A lab probe is fixed in its stand by hand, without tools. Its threaded neck, M24 x 1 and 16 mm long, passes through a plain 24.5 mm hole in the stand's arm. The arm is up to 8 mm thick and rests against the probe's body at the root of the neck. Design the part that clamps it from behind.

It must sit wholly on the neck with the thickest arm. It must also pass off rearwards over a fixed cable socket, 19 mm across at its flange. Keep it within 34 mm across, so that it stays close to the 30 mm body. Dry fingers should manage up to 3 N·m, and the arm's face must not be cut. The neck and body are black anodised aluminium. We build 500 probes a year.

A plain round nut is enough. I turn it from 6061-T6, thread it M24 x 1 right through and anodise it black to match.

With an 8 mm arm, 8 mm of neck is left. The ring is 7.5 mm long, so it stays within the neck and has about seven turns of thread. At 3 N·m it clamps with roughly 3 / (0.2 x 0.024) = 625 N. The 1 mm pitch should hold that without a lock nut.

The ring is 30 mm across, flush with the body. After 0.5 mm chamfers, its face bears on the arm from 24.5 to 29 mm: 625 N / 189 mm² = 3.3 MPa, too little to mark metal. A diamond knurl, 0.3 mm deep with 90 grooves each way, gives dry fingers their grip.

The part in FreeCAD (millimetres):

```python
"""Knurled ring."""

import FreeCAD as App
import Part
from FreeCAD import Vector
from math import cos, radians, sqrt

CAP_THREAD = 24
EDGE = 0.5
RING_D = 30
RING_L = 7.5
KNURL_TEETH, KNURL_DEPTH, KNURL_ANGLE = 90, 0.3, 30  # diamond knurl, DIN 82 RGE 1

ring = Part.makeCylinder(RING_D / 2, RING_L)
ring = ring.makeChamfer(EDGE, [e for e in ring.Edges if isinstance(e.Curve, Part.Circle)])
ring = ring.cut(Part.makeCylinder(CAP_THREAD / 2, RING_L))  # M24 x 1

flank = KNURL_DEPTH * sqrt(2)
length = RING_L / cos(radians(KNURL_ANGLE))
box = Part.makeBox(flank, flank, length, Vector(-flank / 2, -flank / 2, -length / 2))
for slant in (KNURL_ANGLE, -KNURL_ANGLE):
    tilt = App.Rotation(Vector(1, 0, 0), slant) * App.Rotation(Vector(0, 0, 1), 45)
    at_rim = App.Placement(Vector(RING_D / 2, 0, 0), tilt)
    grooves = []
    for i in range(KNURL_TEETH):
        turn = App.Rotation(Vector(0, 0, 1), 1 + i * 360 / KNURL_TEETH)
        around = App.Placement(Vector(0, 0, RING_L / 2), turn)
        grooves.append(box.transformed((around * at_rim).toMatrix()))
    ring = ring.cut(grooves)

result = ring.removeSplitter()
Part.show(result)
```
